- Rotating key that locks a robot's gripper into the open square face of a lattice cell.
- Datum: key axis; z = 0 on the cell's face, the cell below.
- It enters along the square's diagonals, where gussets begin 37 mm out, then turns 45 degrees. The beams' inner edges are 33.3 mm from the axis.
- Drive: cross-shaped servo horn, 16 mm span, arms 4 mm wide, hub 8 mm, from z = -10.8 to -12.6; M2 thread on the axis.
- The fixed servo above reaches z = -7.7 within 10 mm of the axis and z = -2.9 within 23.4 mm.
- Four pads sit at z = -4.9, from 24 to 35 mm out and 18 mm wide, with screw holes 27.5 mm out and 4.7 mm to either side.
- Load: up to 16 N downward on a pad; 0.34 N m at servo stall.
- Needed: 18 a year, for indoor use.

The servo sets the upper side. The middle is sunk to z = -10.8, which leaves 3 mm under the servo's neck, and the arms rise to the pad seats only from 18 to 24 mm out. The lower side is a shallow dome, 18 mm deep at the centre.

The arms are 18 mm wide and end on a 35 mm radius, 2 mm short of the gussets. Inboard of the pads, the thinnest arm section is 4.3 mm, at 18 mm out. A pad's 16 N acts about 16 mm beyond it: 16 × 16 × 6 / (18 × 4.3²) is about 5 MPa, low for nylon.

Sintered PA12 suits the domed, hollowed shape at 18 a year. A cross-shaped pocket, 0.1 mm clear of the horn all round, takes the torque, so the M2 centre screw has only the key's pull and tilt to hold. Its head lies in a counterbore 3.5 mm deep.

The part in FreeCAD (millimetres):

```python
"""Cross key."""

import math

import FreeCAD as App
import Part
from FreeCAD import Vector

PILOT_16 = 1.3
CLEAR_20 = 2.2
MINI_JOURNAL = 7
MINI_HORN_T = 1.8
MINI_HORN_SPAN = 16
MINI_HORN_W = 4
KEY_R, KEY_W, KEY_DEPTH, KEY_RIM, KEY_ARCH, KEY_ARCH_R = 35, 18, 18, 4.9, 10.8, 18
PAD_IN = 24
PAD_SCREWS = [(27.5, -4.7), (27.5, 4.7)]
KEY_SCREW_Z = -14.5
Z = Vector(0, 0, 1)


def mini_horn_outline(play=0):
    """The faces that make up the horn's cross: two slots and a disc."""
    r = MINI_HORN_W / 2 + play
    x = MINI_HORN_SPAN / 2 + play - r
    slot = Part.Face(Part.Wire([
        Part.LineSegment(Vector(-x, -r, 0), Vector(x, -r, 0)).toShape(),
        Part.Arc(Vector(x, -r, 0), Vector(x + r, 0, 0), Vector(x, r, 0)).toShape(),
        Part.LineSegment(Vector(x, r, 0), Vector(-x, r, 0)).toShape(),
        Part.Arc(Vector(-x, r, 0), Vector(-x - r, 0, 0), Vector(-x, -r, 0)).toShape(),
    ]))
    disc = Part.Face(Part.Wire([Part.Circle(Vector(0, 0, 0), Z, MINI_JOURNAL / 2 + 0.5 + play).toShape()]))
    return [slot, slot.rotated(Vector(0, 0, 0), Z, 90), disc]


# It hangs on its servo's output, which runs in two ball bearings.
# The underside is a sphere about a point on the axis.
rise = KEY_DEPTH - KEY_RIM - 1
ball_r = (KEY_R**2 + rise**2) / (2 * rise)
half = math.asin(KEY_R / ball_r) / 2
bottom = Vector(0, 0, -KEY_DEPTH)
middle = Vector(ball_r * math.sin(half), 0, -KEY_DEPTH + ball_r * (1 - math.cos(half)))
edge = Vector(KEY_R, 0, -KEY_RIM - 1)
upper = Part.makePolygon([
    bottom,
    Vector(0, 0, -KEY_ARCH),
    Vector(KEY_ARCH_R, 0, -KEY_ARCH),
    Vector(PAD_IN, 0, -KEY_RIM),
    Vector(KEY_R, 0, -KEY_RIM),
    edge,
])
profile = Part.Face(Part.Wire(upper.Edges + [Part.Arc(edge, middle, bottom).toShape()]))
# Turned by 45 degrees, the seam lies between the arms.
profile.rotate(Vector(0, 0, 0), Z, 45)
key = profile.revolve(Vector(0, 0, 0), Z, 360)

length = 2 * KEY_R + 2
height = KEY_DEPTH + 1
arm = Part.makeBox(length, KEY_W, height, Vector(-length / 2, -KEY_W / 2, -height))
cross = arm.fuse(arm.rotated(Vector(0, 0, 0), Z, 90)).removeSplitter()
corners = [
    e for e in cross.Edges
    if e.BoundBox.ZLength > KEY_DEPTH
    and abs(e.CenterOfMass.x) < KEY_W
    and abs(e.CenterOfMass.y) < KEY_W
]
cross = cross.makeFillet(1.5, corners)
key = key.common(cross)

horn = [
    face.translated(Vector(0, 0, -KEY_ARCH)).extrude(Vector(0, 0, -MINI_HORN_T))
    for face in mini_horn_outline(0.1)
]
key = key.cut(horn[0].multiFuse(horn[1:]).removeSplitter())

below = Vector(0, 0, -KEY_DEPTH - 1)
screw = Part.makeCylinder(CLEAR_20 / 2, KEY_DEPTH + 1, below)
head = Part.makeCylinder(2.4, KEY_DEPTH + 1 + KEY_SCREW_Z, below)
key = key.cut(screw.fuse(head))

for angle in (0, 90, 180, 270):
    for x, y in PAD_SCREWS:
        pilot = Part.makeCylinder(PILOT_16 / 2, KEY_DEPTH, Vector(x, y, -KEY_RIM - KEY_DEPTH))
        key = key.cut(pilot.rotated(Vector(0, 0, 0), Z, angle))

result = key.removeSplitter()
Part.show(result)
```
